- Guard round the working gap of a breaker's magnetic actuator: it keeps out iron dust, which would weaken the latch, and fingers.
- Datum: the lower rim of the fixed yoke. The yoke is 84 mm across and rises 30 mm above it, with M4 threads left and right at 17 mm.
- Two coil leads come out at the rear, one above the other, about 8 mm above the datum. The guard goes on from below after they are in place.
- The armature, 84 mm across and 26 mm high, moves below the yoke. Its top travels from 11.5 mm below the datum up to it, at up to about 1.4 m/s.
- A fork 36 mm wide reaches under the armature from the rear. Its 24 mm hub is centred 55 mm behind the axis and 23 mm below the datum.
- Room: 88.2 mm across, set by the edge of a bearing plate on the frame's side wall.
- The guard must not disturb the magnetic field. 3,600 a year.

A thin tube, fixed to the yoke and hanging over the armature, closes the gap in every position. Plastic is needed: steel would lead flux past the gap, and other metals would carry eddy currents. Nylon PA6 is tough enough for a thin wall.

The tube grips 23 mm of the yoke and hangs 35.5 mm below its rim. The open armature ends at 37.5 mm, so away from the fork the skirt covers all but its last 2 mm.

The bore widens from 84.6 mm at the top to 85.7 mm at the hem. This is the mould's draft, and it leaves the armature at least 0.5 mm a side. With a 1.2 mm wall the hem would measure 88.1 mm, which leaves only 0.05 mm a side within the 88.2 mm allowed. Nylon takes up water from the air and grows by about 0.6%, here 0.5 mm across, so that hem would press on the bearing plate. The wall is therefore 0.8 mm thick: the hem measures 87.3 mm, and about 87.8 mm when moist, which still leaves 0.2 mm a side.

At the rear, a notch 44 mm wide and 22 mm high lets in the fork and its hub. Above it, a notch open at the top and 6 mm wide at its foot slides over the leads. The notches' sides lean by 4° so that the mould's halves can seal against each other. Two 4.5 mm holes take the M4 × 10 screws. With the 0.8 mm wall these would reach 0.4 mm deeper than with 1.2 mm and press on the core and magnet inside the yoke, so each has a 0.5 mm stainless steel washer under its head.

The part in FreeCAD (millimetres):

```python
"""Gap sleeve. It keeps iron dust and fingers from between the pole faces, and from under the falling armature."""

import FreeCAD as App
import Part
from FreeCAD import Vector
from math import radians, tan

GAP, WIPE = 8, 3.5  # contact gap; overtravel, set afresh when wear and creep have left 3 (a warm pole has 1 less)
STROKE = GAP + WIPE
CLEAR = {3: 3.4, 4: 4.5, 5: 5.5, 6: 6.6, 8: 9, 10: 11, 12: 13}  # clearance holes
DECK_T = 4
DECK_Z = 95
UNDER_DECK = DECK_Z - DECK_T
BRIDGE_T = 5
MOULD_PLAY = 0.3
MAGNET_D = 84
YOKE_H = 30
ARMATURE_H = 26
YOKE_TOP = UNDER_DECK - BRIDGE_T
YOKE_Z = YOKE_TOP - YOKE_H
COIL_SCREW = 4  # M4 x 10, with a washer 0.5 thick under the head
COIL_SCREW_Z = 73
GAP_SLEEVE_GRIP, GAP_SLEEVE_SKIRT, GAP_SLEEVE_WALL, GAP_SLEEVE_TAPER, FORK_WAY, LEAD_WAY = 23, STROKE + ARMATURE_H - 2, 0.8, 0.55, (44, 22), (6, 2)  # a wall of 1.2 would swell against the bearing plate
SHUT_OFF = 4  # degrees that the sleeve's notches lean, where the mould's halves shut on each other


def notch(corners, round_z, radius):
    """A prism of corners (x, z) from the axis out along +y, its corners at height round_z rounded."""
    points = [Vector(x, 0, z) for x, z in corners]
    prism = Part.Face(Part.makePolygon(points + points[:1])).extrude(Vector(0, MAGNET_D, 0))
    edges = [e for e in prism.Edges
             if abs(e.CenterOfMass.y - MAGNET_D / 2) < 0.01 and abs(e.CenterOfMass.z - round_z) < 0.01]
    return prism.makeFillet(radius, edges)


def gap_sleeve():
    grip, t, hem = MAGNET_D / 2 + MOULD_PLAY, GAP_SLEEVE_WALL, -GAP_SLEEVE_SKIRT
    skirt = grip + GAP_SLEEVE_TAPER
    height = GAP_SLEEVE_GRIP - hem
    outside = Part.makeCone(skirt + t, grip + t, height, Vector(0, 0, hem))
    inside = Part.makeCone(skirt, grip, height, Vector(0, 0, hem))
    return outside.cut(inside)


def lead_way():
    """A notch that holds the leads off the yoke's slot."""
    wide, sill = LEAD_WAY
    mouth = wide / 2 + (GAP_SLEEVE_GRIP - sill) * tan(radians(SHUT_OFF))
    return notch([(-wide / 2, sill), (wide / 2, sill), (mouth, GAP_SLEEVE_GRIP), (-mouth, GAP_SLEEVE_GRIP)], sill, 2)


def fork_way():
    """A notch in the skirt, through which the fork reaches the armature."""
    (wide, high), hem = FORK_WAY, -GAP_SLEEVE_SKIRT
    head = wide / 2 - high * tan(radians(SHUT_OFF))
    return notch([(-wide / 2, hem), (wide / 2, hem), (head, hem + high), (-head, hem + high)], hem + high, 3)


drilled = True

sleeve = gap_sleeve()
sleeve = sleeve.cut(fork_way())
sleeve = sleeve.cut(lead_way())
if drilled:
    sleeve = sleeve.cut(Part.makeCylinder(CLEAR[COIL_SCREW] / 2, 2 * MAGNET_D,
                                          Vector(-MAGNET_D, 0, COIL_SCREW_Z - YOKE_Z), Vector(1, 0, 0)))

result = sleeve
Part.show(result)
```
